- What it does: closes the underside of a micro servo, protects the circuit board and keeps the lead from being pulled out.
- Datum: joint face with the case above, z = 0, down negative; x = 0 mid-length. The case is 22.9 x 12.2 mm there.
- Board: x = -9.2 to 9.6, 9.4 wide, corners cut by 2 mm, underside z = -2.1, components to 1.75 mm below that. It is held from above.
- Motor end: 10 mm round with two flats 8 mm apart, facing along x; centre x = -6.05, down to z = -1.3.
- Lead: flat ribbon 3.6 x 1.2 mm, leaving at the +x end on the centre line, directly under the joint.
- Four 1 mm screws from below at (±10, ±4.65), heads 1.7 x 0.5, bearing at z = -4.6.
- The case's pegs, 1.8 x 0.6, at (10, ±4.65); its tongues, 0.5 x 2.0 x 0.5 deep, at (-10.43, ±2.1).
- Indoors, 0 to 55 degrees C.
- Quantity: 1,000,000 a year.

This is a plain tray, so an open-and-shut mould makes it, parted at the rim, in polycarbonate. Draft is 1.5 degrees on the walls and posts, inside and out. The ribs, the screw holes and the relief round the motor are drawn straight; before the mould is cut they need half a degree, with the ribs thinning and the holes and relief widening toward the joint. That takes under 0.02 mm off each side of a rib at its top. The floor is 1.0 mm thick and lies 4.1 mm below the joint, which leaves 2.0 mm under the board for 1.75 mm components.

The lead sets the one special feature: a notch 3.7 mm wide and 1.0 mm deep in the end wall. The ribbon is 1.2 mm thick, so the case above squeezes it by a sixth when the screws are tightened, and no separate clamp is needed.

Four ribs, 0.8 mm thick, stand under the board's long edges and stop 0.2 mm short of it. They back the board up if it is pushed down, without straining its solder joints.

The screws run through 2.5 mm corner posts, with 1.9 mm counterbores that sink the heads flush. Sockets with 0.1 mm of clearance take the pegs and tongues.

The model, in FreeCAD:

```python
"""Bottom cover. Tray under the board, with the lead's notch and the screws' seats.

Here z = 0 is the underside and the joint face is at SEAM_Z, so heights are 5.1 more than in the brief.
"""

import FreeCAD as App
import Part
from FreeCAD import Vector
from math import radians, sqrt, tan

LENGTH, WIDTH, CORNER_R = 22.9, 12.2, 0.4  # at the lower seam, where the case is widest
SEAM_Z = 5.1
DECK_Z = 16.0
WALL = 1.1
DECK = 1.1
FLOOR = 1.0
BOTTOM_DRAFT = 1.5
EDGE_R, INSIDE_R = 0.2, 0.25
SCREW_X, SCREW_Y = 10.0, 4.65
CORNERS = [(sx * SCREW_X, sy * SCREW_Y) for sx in (1, -1) for sy in (1, -1)]
LEAD_CORNERS = CORNERS[:2]
SCREW_GUIDE_D = 1.15
SCREW_SEAT_D = 1.9
SCREW_SEAT_Z = 0.5
BOTTOM_POST_D = 2.5
SOCKET_D = 2.0
SOCKET_H = 0.65
TONGUE_Y, TONGUE_W, TONGUE_T, TONGUE_H, TONGUE_PLAY = 2.1, 2.0, 0.5, 0.5, 0.1
MOTOR_CENTRES = 5.65
GEAR_CENTRES = 5.8
OUTPUT_X = 5.4
PIN_X = OUTPUT_X - GEAR_CENTRES
MOTOR_X = PIN_X - MOTOR_CENTRES
MOTOR_D = 10.0
MOTOR_FLATS = 8.0
CAN_L = 10.2
CAP_L = 0.9
MOTOR_Z = DECK_Z - DECK
MOTOR_PLAY = 0.26
BOARD_T = 0.8
BOARD_Z = MOTOR_Z - CAN_L - CAP_L - BOARD_T
BOARD_RIBS_X, RIB_W, RIB_Y, BOARD_PLAY = (-3.4, 3.2), 0.8, 4.3, 0.2
NOTCH_W, NOTCH_H, NOTCH_DRAFT = 3.7, 1.0, 5  # the seam pinches the ribbon by a sixth

X_DIR, Y_DIR = Vector(1, 0, 0), Vector(0, 1, 0)


def arc_points(centre, radius, start, end):
    """Start, middle and end of an arc between two unit directions from its centre."""
    middle = (start + end).normalize()
    return [centre + direction * radius for direction in (start, middle, end)]


def closed_outline(corner, z):
    """A wire at height z from the arcs of its +x +y corner, repeated in all four corners."""
    corners = []
    for sx, sy in ((1, 1), (-1, 1), (-1, -1), (1, -1)):
        points = [Vector(sx * p.x, sy * p.y, z) for p in corner]
        corners.append(points if sx * sy > 0 else points[::-1])
    edges = []
    for i, points in enumerate(corners):
        for j in range(0, len(points) - 2, 2):
            edges.append(Part.Arc(points[j], points[j + 1], points[j + 2]).toShape())
        edges.append(Part.LineSegment(points[-1], corners[(i + 1) % 4][0]).toShape())
    return Part.Wire(edges)


def drafted(outline, start, end, angle, end_r=0.0):
    """A prism between two heights that narrows from start to end by the draft angle; end_r rounds its far edge."""
    inset = abs(end - start) * tan(radians(angle))
    prism = Part.makeLoft([outline(end, inset), outline(start, 0.0)], True, True)
    if end_r:
        prism = prism.makeFillet(end_r, [e for e in prism.Edges if abs(e.CenterOfMass.z - end) < 0.01])
    return prism


def case_outline(z, inset):
    centre = Vector(LENGTH / 2 - CORNER_R, WIDTH / 2 - CORNER_R, 0)
    return closed_outline(arc_points(centre, CORNER_R - inset, X_DIR, Y_DIR), z)


def room_outline(z, inset):
    """A room of the case, with the screw posts left standing in its corners."""
    post = Vector(SCREW_X, SCREW_Y, 0)
    post_r = BOTTOM_POST_D / 2
    x = LENGTH / 2 - WALL - CORNER_R
    y = WIDTH / 2 - WALL - CORNER_R
    # Centres of the roundings between the post and the two walls
    end_centre = Vector(x, SCREW_Y - sqrt((post_r + CORNER_R) ** 2 - (SCREW_X - x) ** 2), 0)
    side_centre = Vector(SCREW_X - sqrt((post_r + CORNER_R) ** 2 - (SCREW_Y - y) ** 2), y, 0)
    from_end = (post - end_centre).normalize()
    from_side = (post - side_centre).normalize()
    corner = arc_points(end_centre, CORNER_R - inset, X_DIR, from_end)
    corner += arc_points(post, post_r + inset, from_end * -1, from_side * -1)[1:]
    corner += arc_points(side_centre, CORNER_R - inset, from_side, Y_DIR)[1:]
    return closed_outline(corner, z)


def motor_can(start, end, more=0.0):
    """The flat-sided can, larger by more across."""
    can = Part.makeCylinder((MOTOR_D + more) / 2, end - start, Vector(MOTOR_X, 0, start))
    width = MOTOR_FLATS + more
    flats = Part.makeBox(width, 2 * MOTOR_D, end - start, Vector(MOTOR_X - width / 2, -MOTOR_D, start))
    return can.common(flats)


def notch_outline(x):
    """The lead's way through the bottom cover's end wall, in y and z."""
    flare = NOTCH_H * tan(radians(NOTCH_DRAFT))
    half = [(NOTCH_W / 2, SEAM_Z - NOTCH_H), (NOTCH_W / 2 + flare, SEAM_Z)]
    points = half + [(-y, z) for y, z in reversed(half)]
    return Part.Face(Part.makePolygon([Vector(x, y, z) for y, z in points + points[:1]]))


ledge_z = BOARD_Z - BOARD_PLAY
cover = drafted(case_outline, SEAM_Z, 0, BOTTOM_DRAFT, EDGE_R / 2)
cover = cover.cut(drafted(room_outline, SEAM_Z, FLOOR, BOTTOM_DRAFT, INSIDE_R))
cover = cover.cut(motor_can(ledge_z, SEAM_Z, MOTOR_PLAY - 0.02))

# Ribs under the board's edges
rib_l = WIDTH / 2 - WALL / 2 - RIB_Y
ribs = [
    Part.makeBox(RIB_W, rib_l, ledge_z - FLOOR, Vector(x - RIB_W / 2, y, FLOOR))
    for x in BOARD_RIBS_X
    for y in (RIB_Y, -RIB_Y - rib_l)
]
cover = cover.multiFuse(ribs).removeSplitter()

cover = cover.cut(notch_outline(LENGTH / 2).extrude(Vector(-2 * WALL, 0, 0)))

# Sockets for pegs and tongues, and counterbored screw holes
for x, y in LEAD_CORNERS:
    cover = cover.cut(Part.makeCylinder(SOCKET_D / 2, SOCKET_H, Vector(x, y, SEAM_Z - SOCKET_H)))
tongue_x = MOTOR_X - (MOTOR_FLATS + MOTOR_PLAY + TONGUE_T) / 2
socket_t, socket_w, socket_h = TONGUE_T + 2 * TONGUE_PLAY, TONGUE_W + 2 * TONGUE_PLAY, TONGUE_H + 0.2
for y in (-TONGUE_Y, TONGUE_Y):
    corner = Vector(tongue_x - socket_t / 2, y - socket_w / 2, SEAM_Z - socket_h)
    cover = cover.cut(Part.makeBox(socket_t, socket_w, socket_h, corner))
for x, y in CORNERS:
    cover = cover.cut(Part.makeCylinder(SCREW_GUIDE_D / 2, SEAM_Z + 2, Vector(x, y, -1)))
    cover = cover.cut(Part.makeCylinder(SCREW_SEAT_D / 2, SCREW_SEAT_Z + 1, Vector(x, y, -1)))

result = cover.removeSplitter()
Part.show(result)
```
